- Central gear of a window operator: takes torque from a worm wheel and drives a toothed arm.
- Datum: the gear's axis, and the underside of the carrier arm at z 0.
- Turns on a fixed, hardened sleeve of 7.42 mm diameter.
- The carrier arm, a 3 mm plate with an 11 mm hole, lies from z 0 to 3 and turns on this gear.
- The toothed arm has 19 teeth to the full circle, module 2, 25° pressure angle, profile shift −0.25. It lies from z 3.5 to 6.5, its axis 28 mm away.
- The worm wheel lies from z 7.1 to 11.1. Its hexagonal hole is 11.50 mm across flats with 2 mm corner radii.
- Up to 23 N m, slow, in both directions; grease.
- 100,000 needed each year.

A 28 mm centre distance at module 2 leaves 9 teeth beside the arm's 19. At 25° a gear with 9 teeth is undercut unless it is shifted by about 0.2, so this one is shifted out by 0.25.

Full torque puts 23 N m / 9 mm = 2.6 kN on one tooth. The gear is 16MnCr5, case-hardened to 58 HRC, and the bore is ground to 7.5 mm afterwards.

Journal, teeth and hexagon are one headed piece, so no joint lies between the arm's bearing and the gear. The journal is 10.85 mm across and 3.1 mm high, which leaves the arm 0.1 mm of height. The toothed rim is 4 mm thick and overlaps the arm's teeth on both sides.

The hexagon measures 11.52 mm across flats, for a light press, with corners turned to 12.3 mm. Journal and hexagon both stay inside the 14 mm root circle, so the hob runs out freely.

The model, in FreeCAD:

```python
"""Sun gear."""

import FreeCAD as App
import Part
from FreeCAD import Vector
from math import acos, cos, pi, radians, sin, tan

BASE_T = 4.5
LAND = 0.5
MODULE = 2
PRESSURE = 25
SUN_TEETH = 9
SHIFT = 0.25
SUN_D = 22.5
BACKLASH = 0.08
HOBBED_ROOT = (1.25, 0.3)
GEAR_T = 4
HUB_HOLE = 11
HUB_PLAY = 0.1
LEAD_IN = 0.3
HEX_AF = 11.5
HEX_CORNERS = 12.3
HEX_PRESS = 0.02
SUN_BORE = 7.5
ARM_T = 3
PIVOT_PLAY = 0.15
CARRIER_Z = BASE_T + LAND
SUN_Z = CARRIER_Z + ARM_T + HUB_PLAY
WHEEL_Z = SUN_Z + GEAR_T


def tooth_gap(teeth, module, pressure, shift=0, foot=HOBBED_ROOT):
    """One involute gap, on the x axis."""
    pitch = module * teeth / 2
    alpha = radians(pressure)
    base, root, out = pitch * cos(alpha), pitch + (shift - foot[0]) * module, pitch + (shift + 1.2) * module

    def flank(r):
        roll = acos(min(base / r, 1))
        angle = (pi / 2 - 2 * shift * tan(alpha)) / teeth + BACKLASH / 2 / pitch + tan(roll) - roll - tan(alpha) + alpha
        return r * cos(angle), r * sin(angle)

    curve = Part.BSplineCurve()
    curve.interpolate([Vector(*flank(root + (out - root) * k / 8), 0) for k in range(9)])
    side = curve.toShape()
    floor, radius = flank(root)[0], foot[1] * module

    # where the root fillet meets the flank, as a fraction of the flank's length
    low, high = 0, 0.2
    for _ in range(50):
        start = (low + high) / 2
        u = side.getParameterByLength(start * side.Length)
        point, tangent = side.valueAt(u), side.tangentAt(u)
        if point.x + radius * tangent.y < floor + radius:
            low = start
        else:
            high = start
    fillet_y = point.y - radius * tangent.x

    center = Vector(floor + radius, fillet_y, 0)
    middle = center + Vector(-1 - tangent.y, tangent.x, 0).normalize() * radius
    foot_start, foot_end = Vector(floor, 0, 0), Vector(floor, fillet_y, 0)
    tip = Vector(out + module, 0, 0)
    outline = Part.Wire([
        Part.makeLine(foot_start, foot_end),
        Part.Arc(foot_end, middle, point).toShape(),
        curve.toShape(u, curve.LastParameter),
        Part.makeLine(side.valueAt(curve.LastParameter), tip),
        Part.makeLine(tip, foot_start),
    ])
    half = Part.Face(outline).extrude(Vector(0, 0, GEAR_T))
    whole = half.fuse(half.mirror(Vector(0, 0, 0), Vector(0, 1, 0))).removeSplitter()
    return whole.translated(Vector(0, 0, SUN_Z - CARRIER_Z))


def sun_profile(bore):
    """The (radius, z) corners of the sun's blank: the carrier arm's journal, the rim for the teeth, the wheel's seat."""
    journal, rim, seat, c = (HUB_HOLE - PIVOT_PLAY) / 2, SUN_D / 2, HEX_CORNERS / 2, LEAD_IN
    low, high, top = SUN_Z - CARRIER_Z, WHEEL_Z - CARRIER_Z, WHEEL_Z + GEAR_T - CARRIER_Z
    return [(bore / 2, c), (bore / 2 + c, 0), (journal - c, 0), (journal, c), (journal, low), (rim, low), (rim, high), (seat, high),
            (seat, top - 1), (HEX_AF / 2 - c, top), (bore / 2 + c, top), (bore / 2, top - c)]


corners = [Vector(r, 0, z) for r, z in sun_profile(SUN_BORE)]
sun = Part.Face(Part.makePolygon(corners + corners[:1])).revolve(Vector(0, 0, 0), Vector(0, 0, 1), 360)

gap = tooth_gap(SUN_TEETH, MODULE, PRESSURE, shift=SHIFT)
for k in range(SUN_TEETH):
    sun = sun.cut(gap.rotated(Vector(0, 0, 0), Vector(0, 0, 1), 360 * k / SUN_TEETH))

seat_z = WHEEL_Z - CARRIER_Z
hex_r = (HEX_AF + HEX_PRESS) / cos(pi / 6) / 2
hex_points = [Vector(hex_r * cos(k * pi / 3), hex_r * sin(k * pi / 3), seat_z) for k in range(6)]
hexagon = Part.Face(Part.makePolygon(hex_points + hex_points[:1])).extrude(Vector(0, 0, GEAR_T))
hex_seat = Part.makeCylinder(SUN_D / 2, GEAR_T, Vector(0, 0, seat_z)).cut(hexagon)

result = sun.cut(hex_seat).removeSplitter()
Part.show(result)
```
